Forty times a year we need the tube between the elbow end and the tool coupling of a sports prosthesis, light but good for 137 N m of bending at its near end and 70 N m at its far end. Taking the near end as zero, an 81 mm ring bolts on there through a 4 mm flange, with eight M4 × 12 screws on a 58 mm circle, in pairs 30 degrees apart, and a 74.5 mm pilot, 3 mm long, with a 4.5 mm keyway. A 70 mm coupling sits at 113 mm, with a 34 mm centring step, 3 mm long and flat on one side, and four M5 × 20 screws on a 45 mm circle that can only be driven from inside the tube, each with a 1 mm washer and 11 to 12 mm of thread to fill. With Z toward the coupling and angles counted from X toward Y, the M4 pairs begin at 60 degrees and every 90 on, the keyway is at 112.5, the step's flat at 352.5, and the M5 screws are at 37.5 and every 90 on.

Bending asks for a wide, thin tube. At 80 mm across and 2.5 mm thick, 137 N m gives 12 MPa, which PA12 carries easily. It is powder printed upright so that the mouth stays round, and tapers to 66 mm at the coupling.

The screws are the critical point. Eight 10 mm posts, 15 mm long, hold 12 mm brass inserts. A hoop ties the posts to the wall, and a rib runs from each to the end wall, so the pull spreads into the tube. The posts stand in pairs, and the hoop is 58 mm inside, so a long driver reaches the M5 screws.

The end wall is 7.5 mm thick; with the washer, 11.5 mm of each M5 enters the coupling. A flatted hole takes the centring step, and a 4 mm key clocks the ring. Two small pips stand on the taper.

The part in CadQuery (millimetres):

```python
"""Forearm. Z runs from the elbow's axis toward the coupling, and the tube's near end is at z = 133."""

import math

import cadquery as cq

TUBE_D, SOCKET_END_Z = 80, 100
WALL = 2.5
BAND_L = 33
SEAM = 0.6
PILOT_L = 3
KEY_W = 4
KEY_ANGLE = 112.5
FOREARM_Z = SOCKET_END_Z + BAND_L
TAPER_Z, WRIST_Z, WRIST_D = 222, 246, 66
END_WALL = 7.5
RIB_T = 2.5
RIB_H = 3
POST_D, POST_L, POST_CIRCLE, GUSSET_L = 10, 15, 58, 32
POST_PAIRS, POST_CLOCK, POST_STEP = 4, 60, 30  # in pairs, clear of the way to the coupling's screws
HOOP_R, HOOP_T = 29, 2.5  # ties the posts together, and lets the driver pass to the coupling's screws
PIPS, PIP_D, PIP_ANGLE = [(230, 40), (237, 36.5)], 3.5, 112.5  # z and r of two pips on top of the taper
COUPLING_CLOCK = 172.5
MOUNT_CIRCLE = 45
STEP_D = 34
STEP_FLAT = 15.5
CLEAR = {3: 3.4, 4: 4.5, 5: 5.5}
POST_INSERT = (4, 12)
LEAD_IN, INSERT_LEAD_IN, PRINT_PLAY = 0.5, 0.3, 0.2


def radial(r, angle, z):
    """A place on the arm's wall, with its Z pointing outward and its X toward the elbow."""
    c, s = math.cos(math.radians(angle)), math.sin(math.radians(angle))
    return cq.Workplane(cq.Plane(origin=(r * c, r * s, z), xDir=(0, 0, -1), normal=(c, s, 0)))


def spread(count, first=0):
    return [first + 360 * k / count for k in range(count)]


def turned(points):
    """The half section (r, z) of a round piece, ready to be revolved about Z."""
    return cq.Workplane("XZ").polyline(points).close()


def insert_hole(size, beyond=1):
    """Room for a heat-set insert below z = 0, and for the screw's tip beyond it."""
    d, length = size
    seat, tip = (d + 1) / 2, (d + PRINT_PLAY) / 2
    return turned([(0, 1), (seat + INSERT_LEAD_IN, 1), (seat + INSERT_LEAD_IN, 0), (seat, -INSERT_LEAD_IN), (seat, -length),
                   (tip, -length), (tip, -length - beyond), (0, -length - beyond)]).revolve(360, (0, 0, 0), (0, 1, 0))


def step_outline(workplane, play):
    """The coupling's centring step, with the flat that clocks it."""
    radius, flat = STEP_D / 2 + play, STEP_FLAT + play
    half = math.sqrt(radius**2 - flat**2)
    return workplane.moveTo(-flat, -half).threePointArc((radius, 0), (-flat, half)).close()


POST_ANGLES = [a + step for a in spread(POST_PAIRS, POST_CLOCK) for step in (0, POST_STEP)]
POSTS = [(POST_CIRCLE / 2 * math.cos(math.radians(a)), POST_CIRCLE / 2 * math.sin(math.radians(a))) for a in POST_ANGLES]
MOUNTS = [(MOUNT_CIRCLE / 2 * math.cos(math.radians(a)), MOUNT_CIRCLE / 2 * math.sin(math.radians(a))) for a in spread(4, 45)]
WRIST = cq.Plane(
    origin=(0, 0, WRIST_Z),
    xDir=(math.cos(math.radians(COUPLING_CLOCK)), math.sin(math.radians(COUPLING_CLOCK)), 0),
    normal=(0, 0, 1),
)

r, bore, wrist_r = TUBE_D / 2, TUBE_D / 2 - WALL, WRIST_D / 2
wall_z, hoop_z = WRIST_Z - END_WALL, FOREARM_Z + PILOT_L + LEAD_IN
wall_r = wrist_r + (r - wrist_r) * END_WALL / (WRIST_Z - TAPER_Z) - WALL

forearm = turned([(bore, FOREARM_Z + LEAD_IN), (bore + LEAD_IN, FOREARM_Z), (r - SEAM, FOREARM_Z), (r, FOREARM_Z + SEAM), (r, TAPER_Z),
                  (wrist_r, WRIST_Z), (0, WRIST_Z), (0, wall_z), (wall_r, wall_z), (bore, TAPER_Z), (bore, hoop_z + HOOP_T),
                  (HOOP_R, hoop_z + HOOP_T), (HOOP_R, hoop_z), (bore, hoop_z)]).revolve(360, (0, 0, 0), (0, 1, 0))

rib = turned([(POST_CIRCLE / 2, hoop_z), (r - 1, hoop_z), (r - 1, TAPER_Z), (wall_r + 1, wall_z + 1), (wall_r - RIB_H - 1, wall_z + 1),
              (bore - RIB_H, TAPER_Z), (bore - RIB_H, FOREARM_Z + GUSSET_L),
              (POST_CIRCLE / 2, FOREARM_Z + POST_L)]).extrude(RIB_T / 2, both=True)
for angle in POST_ANGLES:  # a rib runs from each post to the end wall
    forearm = forearm.union(rib.rotate((0, 0, 0), (0, 0, 1), angle))

forearm = forearm.union(
    cq.Workplane("XY", origin=(0, 0, FOREARM_Z)).pushPoints(POSTS).circle(POST_D / 2).extrude(POST_L)
)
post_hole = insert_hole(POST_INSERT).rotate((0, 0, 0), (1, 0, 0), 180)
for x, y in POSTS:
    forearm = forearm.cut(post_hole.translate((x, y, FOREARM_Z)))

key = (  # key that clocks the band
    cq.Workplane("XY", origin=(bore - WALL, 0, FOREARM_Z))
    .box(WALL + 1, KEY_W, hoop_z - FOREARM_Z, centered=(False, True, False))
    .rotate((0, 0, 0), (0, 0, 1), KEY_ANGLE)
)
forearm = forearm.union(key)

forearm = forearm.cut(step_outline(cq.Workplane(WRIST), PRINT_PLAY).extrude(-END_WALL))
forearm = forearm.cut(cq.Workplane(WRIST).pushPoints(MOUNTS).circle(CLEAR[5] / 2).extrude(-END_WALL))

for z, top in PIPS:
    dome = radial(top - PIP_D / 2, PIP_ANGLE, z).sphere(PIP_D / 2, angle1=0, angle2=90)
    pip = radial(top - PIP_D, PIP_ANGLE, z).circle(PIP_D / 2).extrude(PIP_D / 2).union(dome)
    forearm = forearm.union(pip)

result = forearm
```
